Design the fixed frame of a 1 kW outer-rotor fan motor, 20,000 a year, for damp air, -25 to +40 °C, IP55, 5.4 N m and 116 N along the shaft. Forward of its mounting face (sizes in mm) sit a 6204 bearing (6–20) with circlip, a 40 wave spring (62–72), a 6004 (72–84), a 51.92±0.04 core bore with 4 key (27–87), the rotor's 130/138 mouth (from 9) and 177 vanes (from 14.5). On the face, with angles from the cable side (x), come the bracket's M6 screws (185 circle, ±43, ±88, ±122°, 9–20 deep) and four 4 mm locating holes (±36, ±109°), a 158-bore housing (M4, 176 circle, ±54, ±150°) with 160x2.5 O-ring, a board 10 up (M4 at 47/±51, 54/0, -32/-51, -52/46), an earth screw 14 up (M4, 54/-23), a power module 1.5 up (M3, 32 apart, -24/44) and a 14.8 lead grommet (radius 50.5, 155°).

Bracket, bearings, core and electronics all meet on this part, and it must shed their heat. So it is die-cast in aluminium A380, drawn along the axis without slides; 20,000 a year pays for the die.

A 52 mm tube carries core and bearings. It is cored from both ends to a 3 mm lip that seats the spring, then its seats are turned. The core is 0.03 to 0.13 mm tight, and grips only the rear 32 mm. Further forward the tube is 51.7 mm, so the press fit can't close the 6004's bore.

A skirt runs 1.2 to 1.5 mm outside the rotor's mouth and forms a labyrinth with a rib inside it. Radial ribs 7.5 mm high give heat to the vanes' air.

The M6 threads go right through, because a 20 mm screw is longer than their bosses. Threads inside the O-ring are blind, so no water enters there. Four 3.5 mm pips fit the locating holes.

CAD program (FreeCAD, mm):

```python
"""Stator flange. z = 0 lies 25 mm forward of the mounting face, and +z points back to the electronics."""

import math
import FreeCAD as App
import Part
from FreeCAD import Vector

bell_r = 65
bell_wall = 4
core_top = -2
tube_d, tube_end, lip_z, lip_d = 52, -64, -37, 34
seat_z, pilot_d = -34, 51.7  # the core grips only behind seat_z, so that it doesn't close the front bearing's bore
key_w, key_x = 4, 25
front_d, front_w, front_z = 42, 12, -59  # ISO 15 bearing 6004
rear_d, rear_w, rear_z, shoulder_d = 47, 14, 5, 41  # ISO 15 bearing 6204
bore_groove, mouth_d = (49.5, 1.85), 47.2  # DIN 472
flange_r, face_z, flange_thick, rib_z = 100, 25, 4.5, 13
skirt_z = 6
rib_angles = (9, 27, 43, 63, 76, 88, 105, 122, 136, 150, 170)
mount_r, mount_angles, pip_angles, dimple_angles, drain_angle = 92.5, (43, 88, 122), (36, 109), (94,), -15
reliefs, relief_z = ((-26, 26), (66, 83), (-83, -66)), 24.2
seal_r = 81.25
seal_groove = (3.4, 1.9)
stock, gate_x = 0.3, -98  # on cast faces that are machined; the flat for the gate
rear_fit = 0.02
case_r = 82
case_top = 85
wall = 3
foot_r = 84.5
ear_r = 88
ear_angles = (54, 150)
board_z = 35
tray_screws = [(47, 51), (54, 0), (47, -51)]
board_screws = tray_screws + [(-32, -51), (-52, 46)]
earth_at, earth_z = (54, -23), 39
module_at = (-24, 44)
module_holes = 32
module_z = 26.5
module_pad, module_boss_z = (42, 18), 16.5  # the pad is narrower than the module, to keep 3 mm from its legs
lead_r, lead_angle, lead_d, lead_draft = 50.5, 155, 14.8, 5  # the flange's cored opening: the thermal switch's plug passes it
flange_z = face_z - flange_thick
clip_z = rear_z + rear_w
spring_z = front_z + front_w


def polar(r, angle):
    return r * math.cos(math.radians(angle)), r * math.sin(math.radians(angle))


def both_sides(r, angles):
    return [polar(r, side * a) for a in angles for side in (1, -1)]


mount_holes, ear_holes = both_sides(mount_r, mount_angles), both_sides(ear_r, ear_angles)
module_screws = [(module_at[0] + side * module_holes / 2, module_at[1]) for side in (1, -1)]


def placed(shape, places):
    return [shape.translated(Vector(x, y, 0)) for x, y in places]


def outline(*corners):
    """A closed outline; a third number rounds that corner."""
    points = [Vector(c[0], c[1], 0) for c in corners]
    ends, arcs = [], []
    for i, corner in enumerate(corners):
        point = points[i]
        radius = corner[2] if len(corner) == 3 else 0
        if radius > 0:
            back = (points[i - 1] - point).normalize()
            ahead = (points[(i + 1) % len(points)] - point).normalize()
            half = back.getAngle(ahead) / 2
            reach = radius / math.tan(half)
            start, end = point + back * reach, point + ahead * reach
            middle = point + (back + ahead).normalize() * (radius / math.sin(half) - radius)
            ends.append((start, end))
            arcs.append(Part.Arc(start, middle, end).toShape())
        else:
            ends.append((point, point))
            arcs.append(None)
    edges = []
    for i, arc in enumerate(arcs):
        if arc:
            edges.append(arc)
        start, end = ends[i][1], ends[(i + 1) % len(ends)][0]
        if start.distanceToPoint(end) > 1e-6:
            edges.append(Part.LineSegment(start, end).toShape())
    return Part.Wire(edges)


def box_plan(x0, x1, y0, y1, radius, z):
    return outline((x0, y0, radius), (x1, y0, radius), (x1, y1, radius), (x0, y1, radius)).translated(Vector(0, 0, z))


def turned(*corners):
    """An outline of (r, z), revolved about z."""
    profile = outline(*corners).rotated(Vector(0, 0, 0), Vector(1, 0, 0), 90)
    return Part.Face(profile).revolve(Vector(0, 0, 0), Vector(0, 0, 1), 360)


def drafted(x0, x1, y0, y1, radius, z0, z1, draft):
    """A box plan at z0, drawn to z1 and narrowing on the way."""
    inset = abs(z1 - z0) * math.tan(math.radians(draft))
    return Part.makeLoft([
        box_plan(x0, x1, y0, y1, radius, z0),
        box_plan(x0 + inset, x1 - inset, y0 + inset, y1 - inset, max(radius - inset, 0), z1),
    ], True, True)


def post(d, z0, z1, draft=0):
    """A round boss or hole, d across at z0."""
    height = abs(z1 - z0)
    base, axis = Vector(0, 0, z0), Vector(0, 0, 1 if z1 > z0 else -1)
    if draft:
        return Part.makeCone(d / 2, d / 2 - height * math.tan(math.radians(draft)), height, base, axis)
    return Part.makeCylinder(d / 2, height, base, axis)


def lead_opening():
    return post(lead_d, flange_z, face_z, lead_draft).translated(Vector(*polar(lead_r, lead_angle), 0))


rear_core = [(rear_d / 2 - stock, face_z), (rear_d / 2 - 0.7, rear_z + stock), (shoulder_d / 2, rear_z + stock), (shoulder_d / 2 - 0.7, lip_z + 3), (lip_d / 2 + 0.2, lip_z + 3), (lip_d / 2, lip_z)]
front_core = [(front_d / 2 - 0.7, lip_z), (front_d / 2 - stock, tube_end + 2), (front_d / 2 + 0.7, tube_end)]
rear_seat = [(mouth_d / 2 + 0.5, face_z), (mouth_d / 2, face_z - 1), (mouth_d / 2, clip_z), ((rear_d - rear_fit) / 2, clip_z - 1), ((rear_d - rear_fit) / 2, rear_z)]
front_seat = [(front_d / 2, spring_z + 2), (front_d / 2, tube_end)]


def bore(line):
    return turned((0, line[0][1]), *line, (0, line[-1][1]))


def face_hollows():
    """What is sunk into the mounting face: the seal's groove, reliefs between the bolting pads, two dimples and a drain."""
    half, floor = seal_groove[0] / 2, face_z - seal_groove[1]
    hollows = [turned((seal_r + half + 0.1, face_z), (seal_r + half - 0.1, floor), (seal_r - half + 0.1, floor), (seal_r - half - 0.1, face_z))]
    for start, end in reliefs:
        plan = outline((0, 0), polar(115, start), polar(115, end)).translated(Vector(0, 0, relief_z))
        relief = Part.Face(plan).extrude(Vector(0, 0, face_z - relief_z))
        hollows.append(relief.cut(post(2 * foot_r + 3, 0, case_top)))
    hollows += placed(post(10, face_z, face_z - 1.5, 10), both_sides(mount_r, dimple_angles))
    drain = drafted(92, 97.5, -5, 5, 2.5, face_z, flange_z, 5)
    hollows.append(drain.rotated(Vector(0, 0, 0), Vector(0, 0, 1), drain_angle))
    return hollows


bosses = [(board_screws, board_z), ([earth_at], earth_z)]


def keyway():
    """The cast keyway; its rounded corners run out to sharp ones on the way up."""
    draft, radius = 0.5, 0.4
    x0, x1, y = key_x - 0.8, 31, key_w / 2 + 0.8
    inset = radius - 0.01
    sharp_z = tube_end + inset / math.tan(math.radians(draft))
    return [
        drafted(x0, x1, -y, y, radius, tube_end, sharp_z, draft),
        drafted(x0 + inset, x1 - inset, -y + inset, y - inset, 0, sharp_z, core_top + 0.5, draft),
    ]


def flange_casting():
    skirt = bell_r + bell_wall + 1.5
    body = turned(*rear_core, *front_core, (tube_d / 2 + stock, tube_end), (tube_d / 2 + 1, core_top - stock), (28.5, core_top - stock), (29, flange_z, 3),
                  (bell_r - 4.5, flange_z, 1), (bell_r - 4, rib_z), (bell_r - 2, rib_z), (bell_r - 1.5, flange_z, 1),  # labyrinth
                  (skirt - 0.5, flange_z, 1), (skirt, skirt_z), (skirt + 2.5, skirt_z), (skirt + 3, flange_z, 1),
                  (flange_r - 0.3, flange_z), (flange_r, relief_z), (flange_r - 0.1, face_z),
                  (case_r - wall - 0.2, face_z), (case_r - wall - 0.5, face_z + 2.5), (case_r - wall - 2.5, face_z + 2.5), (case_r - wall - 2.8, face_z))
    rib = drafted(skirt + 1, flange_r - 1, -1.5, 1.5, 1.2, flange_z + 1, rib_z, 3)
    added = [rib.rotated(Vector(0, 0, 0), Vector(0, 0, 1), side * a) for a in rib_angles for side in (1, -1)]
    added += placed(post(12.5, flange_z + 1, rib_z + 0.5, 3), mount_holes)
    added += placed(post(9.5, flange_z + 1, rib_z + 0.5, 3), ear_holes)
    added += placed(post(3.5, face_z, face_z + 2, 10), both_sides(mount_r, pip_angles))
    body = body.multiFuse(added).removeSplitter()
    body = body.cut(face_hollows() + [lead_opening()])

    added = []
    for places, top in bosses:
        added += placed(post(9, face_z, top + stock, 2), places)
    x, y = module_pad[0] / 2, module_pad[1] / 2
    added += placed(drafted(-x, x, -y, y, 3, face_z, module_z + stock, 5), [module_at])
    added += placed(post(7.5, flange_z + 1, module_boss_z, 3), module_screws)
    body = body.multiFuse(added).removeSplitter()

    body = body.cut(keyway())
    return body.cut(drafted(gate_x - 9, gate_x, -30, 30, 1, face_z, rib_z, -0.5))  # flat for the gate


flange_threads = [(mount_holes, 6, face_z, rib_z - 2), (ear_holes, 4, face_z, rib_z - 2), *[(places, 4, top, top - 10) for places, top in bosses], (module_screws, 3, module_z, module_z - 6)]

part = flange_casting()
part = part.cut(turned((pilot_d / 2 - 0.5, tube_end), (pilot_d / 2, tube_end + 1.5), (pilot_d / 2, seat_z - 1.5), (tube_d / 2, seat_z),
                       (tube_d / 2, core_top), (tube_d, core_top), (tube_d, tube_end)))
for tool in (bore(rear_seat), bore(front_seat), post(bore_groove[0], clip_z, clip_z + bore_groove[1])):
    part = part.cut(tool)

pad_x, pad_y = module_pad[0] + 2, module_pad[1] + 2
facing = [Part.makeBox(pad_x, pad_y, 1, Vector(module_at[0] - pad_x / 2, module_at[1] - pad_y / 2, module_z))]
for places, top in bosses:  # faced in one setting with the module's pad
    facing += placed(post(10, top, top + 1), places)
part = part.cut(facing)

threads = []
for places, d, mouth, end in flange_threads:
    threads += placed(post(d, mouth, end), places)
part = part.cut(threads)

result = part.removeSplitter()
Part.show(result)
```
